Seals the lead where it enters a waterproof servo. x = 0 at the case's end face, positive inward; z = 0 at the base.

- Bottom cover: a U-shaped notch about 6.4 mm wide with sides 2 degrees off upright, its bottom at z = 2.0 with R1 corners. The wall is 2.05 mm thick.
- Case: its lower face closes the notch at z = 5.5, as far in as x = 0.3. From there to x = 1.1 a rebate 0.62 mm deep holds an O-ring of 0.8 mm cord, which crosses the notch. Further in, the cover's wall goes on to z = 6.8 and backs the ring.
- Lead: three wires of 1.35 mm bonded side by side, middle at z = 3.7.
- A 30 N tug may not pull the lead out, and it is bent often outside.
- Mud, and 1 m of water for half an hour.
- 20,000 a year.

Three leak paths meet here: round the lead, round the notch, and past the O-ring where its backing wall is cut away.

Nitrile rubber, moulded, closes all three. The slot follows the outline of the three wires, so no groove is left between them, and it is 0.2 mm thinner than they are. That grip seals and should hold about 40 N, still to be tested. A side core forms the slot.

The waist is 0.15 mm oversize all round and is squeezed when the case closes on it. Behind the O-ring the waist rises to z = 6.8 and carries on the missing wall.

Flanges 1 mm thick on both sides of the wall keep the grommet from sliding through. Outside, a tapered sleeve 2.5 mm long spreads the bend of the lead.

The model, in FreeCAD:

```python
"""Grommet. Fills the bottom cover's notch, drawn unsqueezed; x = 0 at the case's end face"""

import math

import FreeCAD as App
import Part
from FreeCAD import Vector

LENGTH = 40.5
LOW_JOINT = 5.5
SPIGOT_L = 38.0
SPIGOT_WALL = 0.8
BASE_SPIGOT_H = 1.3
BASE_TOP = LOW_JOINT + BASE_SPIGOT_H
WIRE_D, WIRE_WEB, LEAD_Z = 1.35, 0.5, 3.7  # three wires, bonded side by side
LEAD_SQUEEZE = 0.2  # the grommet's slot is this much thinner than the lead: it seals, and holds a pull of some 40 N
GROMMET_W, GROMMET_Z, GROMMET_R, GROMMET_SQUEEZE = 6.4, 2.0, 1.0, 0.15
GROMMET_FLANGE, GROMMET_FLANGE_H, GROMMET_LAP, GROMMET_SLEEVE = 1.0, 4.4, 0.5, 2.5


def grommet_waist(grow, top, x):
    """The U of the cable notch, seen along x."""
    draft = math.radians(2)
    low = GROMMET_Z - grow
    r = GROMMET_R + grow
    half_top = GROMMET_W / 2 + grow
    half_low = half_top - (top - low) * math.tan(draft)
    yc = half_low - r * math.tan(math.radians(44))  # centre of the corner's round
    zc = low + r

    def on_round(side, angle):
        return Vector(x, side * (yc + r * math.cos(angle)), zc + r * math.sin(angle))

    middle = math.radians(-46)
    top_left, top_right = Vector(x, -half_top, top), Vector(x, half_top, top)
    low_left, low_right = Vector(x, -yc, low), Vector(x, yc, low)
    edges = [
        Part.LineSegment(low_left, low_right),
        Part.Arc(low_right, on_round(1, middle), on_round(1, -draft)),
        Part.LineSegment(on_round(1, -draft), top_right),
        Part.LineSegment(top_right, top_left),
        Part.LineSegment(top_left, on_round(-1, -draft)),
        Part.Arc(on_round(-1, -draft), on_round(-1, middle), low_left),
    ]
    return Part.Face(Part.Wire([e.toShape() for e in edges]))


def lead_slot(start, end):
    """The flat lead's way through the grommet: it follows the three wires, so that no groove is left for water."""
    r = (WIRE_D - LEAD_SQUEEZE) / 2
    h = (WIRE_WEB - LEAD_SQUEEZE / 2) / 2
    d = math.sqrt(r**2 - h**2)

    def p(y, z):
        return Vector(start, y, LEAD_Z + z)

    edges = [
        Part.Arc(p(WIRE_D - d, h), p(WIRE_D + r, 0), p(WIRE_D - d, -h)),
        Part.LineSegment(p(WIRE_D - d, -h), p(d, -h)),
        Part.Arc(p(d, -h), p(0, -r), p(-d, -h)),
        Part.LineSegment(p(-d, -h), p(-WIRE_D + d, -h)),
        Part.Arc(p(-WIRE_D + d, -h), p(-WIRE_D - r, 0), p(-WIRE_D + d, h)),
        Part.LineSegment(p(-WIRE_D + d, h), p(-d, h)),
        Part.Arc(p(-d, h), p(0, r), p(d, h)),
        Part.LineSegment(p(d, h), p(WIRE_D - d, h)),
    ]
    face = Part.Face(Part.Wire([e.toShape() for e in edges]))
    return face.extrude(Vector(end - start, 0, 0))


def flange(x):
    """A plate with rounded corners, from x on."""
    width = GROMMET_W + 2 * GROMMET_LAP + 0.4
    corner = Vector(x, -width / 2, LEAD_Z - GROMMET_FLANGE_H / 2)
    plate = Part.makeBox(GROMMET_FLANGE, width, GROMMET_FLANGE_H, corner)
    return plate.makeFillet(GROMMET_R, [e for e in plate.Edges if e.BoundBox.XLength > GROMMET_FLANGE / 2])


def sleeve_outline(x, r):
    """The sleeve's section at x, with ends of radius r."""
    c = (GROMMET_W - 3.6) / 2

    def p(y, z):
        return Vector(x, y, LEAD_Z + z)

    edges = [
        Part.LineSegment(p(-c, -r), p(c, -r)),
        Part.Arc(p(c, -r), p(c + r, 0), p(c, r)),
        Part.LineSegment(p(c, r), p(-c, r)),
        Part.Arc(p(-c, r), p(-c - r, 0), p(-c, -r)),
    ]
    return Part.Wire([e.toShape() for e in edges])


wall = (LENGTH - SPIGOT_L) / 2 + SPIGOT_WALL + 0.05
waist = grommet_waist(GROMMET_SQUEEZE, LOW_JOINT + GROMMET_SQUEEZE, 0).extrude(Vector(wall, 0, 0))
# carries the spigot on behind the seal ring
spigot_x = (LENGTH - SPIGOT_L) / 2
spigot = grommet_waist(0, BASE_TOP, spigot_x).extrude(Vector(wall - spigot_x, 0, 0))
sleeve = Part.makeLoft(
    [
        sleeve_outline(-GROMMET_FLANGE, 3.6 / 2),
        sleeve_outline(-GROMMET_FLANGE - GROMMET_SLEEVE, 3.6 / 2 - GROMMET_SLEEVE * math.tan(math.radians(7))),
    ],
    True,
    True,
)

grommet = waist.multiFuse([spigot, flange(-GROMMET_FLANGE), flange(wall), sleeve]).removeSplitter()
grommet = grommet.cut(lead_slot(-GROMMET_FLANGE - GROMMET_SLEEVE, wall + GROMMET_FLANGE))

result = grommet.removeSplitter()
Part.show(result)
```
